Litter drawers in a sweeping machine must stay put while it drives and bumps along, but come out by hand without a latch.

- Each drawer rests on a runner floor 144 long, front to back. The drawer's own floor is 136 long and sits in the middle of it.
- One stop is welded to the runner at each end of the drawer.
- The drawer can be lifted 10 before it meets the roof; it is then pulled out to the rear, over the stop.
- A hard bump pushes the full drawer against one stop with 250 N.
- Wet litter and salt all day.
- Two drawers per machine, 800 stops a year.

The simplest catch is a low sill, so each stop is a plain strip of stainless 304, laser-cut and welded on edge across the runner.

Height is set from both sides. At 8 mm it holds the drawer, and the 10 mm of lift still clears it by 2. There are 4 mm of runner floor beyond each end of the drawer; a 3 mm strip leaves 1 mm of play, so a dirty drawer still drops in.

The strip is 100 long. If the bump acts at its very top, 250 N × 8 mm is 2 N m on a section of 100 × 3, or 13 MPa. The two upper corners are rounded by 2 mm, as the drawer slides over them.

The model, in FreeCAD:

```python
"""Tray stop."""

import FreeCAD as App
import Part
from FreeCAD import Vector

TRAY_STOP = (100, 8, 3)

w, h, t = TRAY_STOP

plate = Part.makeBox(w, h, t, Vector(-w / 2, 0, 0))
corners = [e for e in plate.Edges
           if abs(e.CenterOfMass.y - h) < 1e-6 and abs(e.CenterOfMass.z - t / 2) < 1e-6]

result = plate.makeFillet(2, corners)
Part.show(result)
```
